- An endless track carries and drives one side of a 5.5 kg pool cleaner on wet tiles.
- Wheels: treads of 100 mm (driven) and 88 mm, axles 262 mm apart. The floor lies 6 mm below both treads.
- Tooth grooves across the treads: 34 and 30, 4.6 mm wide and 1.8 mm deep, from 7 mm inboard of the track's middle to the outer edge.
- Guide groove round each wheel: 4.6 mm wide, 1.6 mm deep, 13 mm inboard of the track's middle.
- Side flanges on the wheels stand 37.8 mm apart.
- A fixed cover inside the loop leaves 1.2 mm under the treads' line, from 7.5 mm outboard of the middle.
- Pull: up to 78 N if one side takes all the drive, twice that in a jam. There is no tensioner.
- Owners fit it by hand over the smaller wheel.
- Chlorinated or salt water, up to 35 °C.
- 100,000 a year.

With no tensioner the track must tension itself, so it is elastic and moulded short: its bends lie 260.4 mm apart for axles at 262. That should give about 10 N in each run. TPU stretches over the wheel by hand and resists wear; it must be an ether grade, as warm water breaks down the ester ones.

The 6 mm under the treads divide into a 2.5 mm band and 3.5 mm lugs. The band is 37 mm wide, which leaves 0.8 mm in all between the flanges. At 78 N it carries 0.84 MPa, and twice that in a jam.

Inside are 87 teeth, 1.6 mm high. Their pitch of 9.47 mm along the band's middle matches both wheels. They are 13 mm long and so end 1 mm short of the fixed cover. A rib of 4 x 1.4 mm runs in the guide groove and keeps the track from wandering.

The 40 lugs are Y-shaped and point alternately left and right, which spreads the grip over the width. It is injection moulded as a closed loop, without a joint, in four slides, and the band is peeled off the core. With parallel flanks, the slides would free only the lugs on the straight runs and in the middle of the bends: the others stand up to 44° from a slide's pull, and would catch by up to 2.4 mm, measured square to the pull. So the flanks that would catch lean to the pull. This widens those lugs by up to 5.5 mm at the foot and 0.9 mm at the top, most at the tips of the legs, where the bend falls away. Where two slides meet, at least 2.5 mm of bare band is left between the lugs for the parting line.

The model, in CadQuery:

```python
"""Track. At its free length, so that its bends are drawn into the wheels."""

import math
import cadquery as cq

WHEELBASE = 262
REAR_R, FRONT_R = 50, 44  # the wheels' treads, under the track
BAND, LUG_HEIGHT = 2.5, 3.5
REAR_AXLE = (WHEELBASE / 2, REAR_R + BAND + LUG_HEIGHT)
FRONT_AXLE = (-WHEELBASE / 2, FRONT_R + BAND + LUG_HEIGHT)
TRACK_WIDTH = 37
LUG_COUNT = 40
TRACK_STRETCH = 0.8  # moulded this much short at each wheel, which gives about 10 N in each run
LUG_FLANK = [(2.2, -18.5), (2.7, -8), (5.6, 3), (9, 18.5)]  # (along, across): from the stem of the Y to the tip of one leg
LUG_SLOT = [(5, 18.5), (3.5, 9), (2, 2)]  # the slot between the legs ends in a half round
TRACK_RIB_X, TRACK_RIB_WIDTH, TRACK_RIB_HEIGHT = -13, 4, 1.4  # runs in a groove of each wheel
TRACK_COGS = 87
COG_ROOT = 3.8
COG_TIP = 3
COG_HEIGHT = 1.6
COG_LENGTH = 13


def polar(radius, angle):
    return (radius * math.cos(math.radians(angle)), radius * math.sin(math.radians(angle)))


TRACK_BASE = WHEELBASE - 2 * TRACK_STRETCH
TRACK_REAR, TRACK_FRONT = (TRACK_BASE / 2, REAR_AXLE[1]), (-TRACK_BASE / 2, FRONT_AXLE[1])  # the centres of its bends, as moulded
TRACK_SLOPE = 2 * math.degrees(math.atan((REAR_R - FRONT_R) / TRACK_BASE))  # of the upper run; the lower one is level


def track_loop(offset, width):
    """All within a line that lies offset outside the wheels' treads."""
    rear, front = ([(axle[0] + dy, axle[1] + dz) for dy, dz in (polar(r + offset, angle) for angle in angles)]
                   for axle, r, angles in ((TRACK_REAR, REAR_R, (-90, 0, 90 + TRACK_SLOPE)), (TRACK_FRONT, FRONT_R, (90 + TRACK_SLOPE, 180, 270))))
    return (
        cq.Workplane("YZ")
        .moveTo(*rear[0])
        .threePointArc(rear[1], rear[2])
        .lineTo(*front[0])
        .threePointArc(front[1], front[2])
        .close()
        .extrude(width / 2, both=True)
    )


def round_track(offset, count):
    """Evenly spaced places on a line round the wheels, as (point, way along, way out); the first lies on the line through both axles."""
    rear, front, first, top = (TRACK_REAR, REAR_R + offset), (TRACK_FRONT, FRONT_R + offset), TRACK_SLOPE / 2, 90 + TRACK_SLOPE
    bends = [(*rear, first, top, TRACK_BASE), (*front, top, 270, TRACK_BASE), (*rear, 270, 360 + first, 0)]  # (axle, radius, from, to, the straight run after it)
    length = sum(r * math.radians(end - start) + run for _, r, start, end, run in bends)
    for k in range(count):
        left = k * length / count
        for axle, r, start, end, run in bends:
            arc = r * math.radians(end - start)
            if left <= arc + run:
                break
            left -= arc + run
        angle = start + math.degrees(min(left, arc) / r)
        out, way = cq.Vector(0, *polar(1, angle)), cq.Vector(0, *polar(1, angle + 90))
        yield cq.Vector(0, *axle) + out * r + way * max(left - arc, 0), way, out


def cog_section():
    """A tooth of the track, as (out from the tread, along it)."""
    tip, root = COG_TIP / 2, COG_ROOT / 2
    return [(-COG_HEIGHT, -tip), (0.5, -root), (0.5, root), (-COG_HEIGHT, tip)]


def flip(points):
    return [(-u, w) for u, w in reversed(points)]


def lean_to_pull(out):
    """How much a lug's catching flanks lean, a millimetre of height, to the nearest of the four slides: up, down, ahead and behind."""
    return math.tan((math.atan2(out.z, out.y) + math.pi / 4) % (math.pi / 2) - math.pi / 4)


def lug(lean):
    """A Y on the band; the flanks that face the way of lean's sign would catch, and run out that way toward the foot."""
    def flanks(facing_right, facing_left, z):
        run = lean * (LUG_HEIGHT - z)
        return [(u + run * (lean > 0), w) for u, w in facing_right], [(u + run * (lean < 0), w) for u, w in facing_left]

    body = []
    for z in (LUG_HEIGHT + 1, -3):
        right, left = flanks(LUG_FLANK, flip(LUG_FLANK), z)
        body.append(cq.Workplane("XY", origin=(0, 0, z)).spline(right).lineTo(*left[0]).spline(left).close().val())
    slot = []
    for z in (LUG_HEIGHT + 2, -0.4):  # its floor lies just inside the band
        left, right = flanks(flip(LUG_SLOT), LUG_SLOT, z)
        radius, middle, centre = (right[-1][0] - left[0][0]) / 2, (right[-1][0] + left[0][0]) / 2, LUG_SLOT[-1][1]
        slot_end = [(middle + radius * u, centre + radius * w) for u, w in (polar(1, -angle) for angle in range(0, 181, 45))]
        slot.append(
            cq.Workplane("XY", origin=(0, 0, z))
            .spline(right)
            .spline(slot_end)
            .spline(left)
            .lineTo(left[-1][0], 19)
            .lineTo(right[0][0], 19)
            .close()
            .val()
        )
    return cq.Solid.makeLoft(body, True).cut(cq.Solid.makeLoft(slot, True))


cog = cq.Workplane("XY").polyline(cog_section()).close().extrude(COG_LENGTH / 2, both=True).val()
lugs = [
    lug((-1) ** k * lean_to_pull(out)).moved(cq.Plane(origin=point, xDir=way * (-1) ** k, normal=out).location)
    for k, (point, way, out) in enumerate(round_track(BAND, LUG_COUNT))
]
cogs = [
    cog.moved(cq.Plane(origin=point - out * (BAND / 2), xDir=out, normal=(1, 0, 0)).location)
    for point, _, out in round_track(BAND / 2, TRACK_COGS)
]
rib = track_loop(1, TRACK_RIB_WIDTH).cut(track_loop(-TRACK_RIB_HEIGHT, TRACK_WIDTH)).translate((TRACK_RIB_X, 0, 0))

result = (
    track_loop(BAND, TRACK_WIDTH)
    .union(cq.Workplane("XY").newObject(lugs))
    .intersect(track_loop(BAND + LUG_HEIGHT, TRACK_WIDTH + 2))
    .cut(track_loop(0, TRACK_WIDTH + 2).cut(rib))
    .union(cq.Workplane("XY").newObject(cogs))
)
```
